Clamp the outer ring of a drive screw's thrust bearing in its aluminium end block, and close the hole behind it.

- The bearing's outer ring is 34 mm across. Its face may be pressed from 25 mm diameter outwards.
- From that face to the block's outer face is 14.5 mm, and nothing may stand proud.
- The block is threaded M36 × 1.5 from outside. The thread is fully formed to 8.25 mm deep; below that it fades into a plain 34.5 mm bore.
- A lock nut, 18 mm across, turns with the screw inside. The screw's end reaches 9.5 mm past the bearing.
- The screw pushes outwards with up to 5,000 N.
- It must be tightened from outside and come off for service. 1,500 a year, dry indoor use.

A round, threaded piece is turned from bar. Free-cutting steel suits that and wears less than aluminium when it is unscrewed; blackening is enough indoors.

The plain nose is 33.5 mm across and 5.75 mm long, so the thread never reaches the part of the block's thread that the tap leaves unfinished. About 6.5 mm of full thread engages. Counting half its cylinder as metal, the block sees 5,000/(π·36·6.5/2) = 14 MPa.

The inside is a cup, 25 mm across and 11 mm deep. It clears the lock nut by 3.5 mm all round and the screw's end by 1.5 mm, and leaves a 3.5 mm floor that closes the hole.

The outer face must stay flush, so there is no hexagon. Four 2.5 mm holes on a 30 mm circle take a pin spanner.

The part in OpenSCAD (millimetres):

```openscad
// Bearing cover.

$fn = 96;

DRILL_POINT = 118;
PITCH = 1.5;  // M36 x 1.5
TAP_LEAD = 3;  // in pitches: the unfinished thread behind a tap's tip
TAP_ROOM = 1.5;  // in pitches: the bore under it
IDLE_T = 37;
// the bearing cover: M36 x 1.5, hollow over the lock nut
RING_M = 36;
RING_NOSE_D = 33.5;
RING_BORE = 25;
RING_BORE_DEPTH = 11;
RING_OVERRUN = 0.5;  // a ring thread's core runs on so far past the face that the ring clamps
SPANNER_D = 2.5;
SPANNER_R = 15;
SPANNER_DEPTH = 4;
FIXED_W = 20;
FIXED_X = 2.5;
eps = 0.01;

// What a drilled hole takes out below z = 0, down to the drill's cone.
module hole(d, depth) {
    rotate_extrude()
        polygon([
            [0, eps],
            [0, -depth - d / 2 / tan(DRILL_POINT / 2)],
            [d / 2, -depth],
            [d / 2, eps]
        ]);
}

RING_L = IDLE_T - FIXED_X - FIXED_W;  // the bearing cover reaches from the boss to the fixed bearing's outer ring

// A ring's plain nose is so long that its thread stays clear of what the tap leaves unfinished.
function ring_nose(pitch) = (TAP_LEAD + TAP_ROOM) * pitch - 2 * RING_OVERRUN;

module threaded_ring(m, pitch, length, nose_d, bore, bore_depth, spanner_r) {
    r = m / 2;
    nose = ring_nose(pitch);
    edge = 0.65 * pitch;

    difference() {
        rotate_extrude()
            polygon([
                [0, 0],
                [nose_d / 2, 0],
                [nose_d / 2, nose],
                [r, nose + r - nose_d / 2],
                [r, length - edge],
                [r - edge, length],
                [0, length]
            ]);
        translate([0, 0, -eps])
            cylinder(h = bore_depth + eps, d = bore);
        for (a = [0 : 90 : 270])
            rotate([0, 0, a])
                translate([spanner_r, 0, length])
                    hole(SPANNER_D, SPANNER_DEPTH);
    }
}

threaded_ring(RING_M, PITCH, RING_L, RING_NOSE_D, RING_BORE, RING_BORE_DEPTH, SPANNER_R);
```
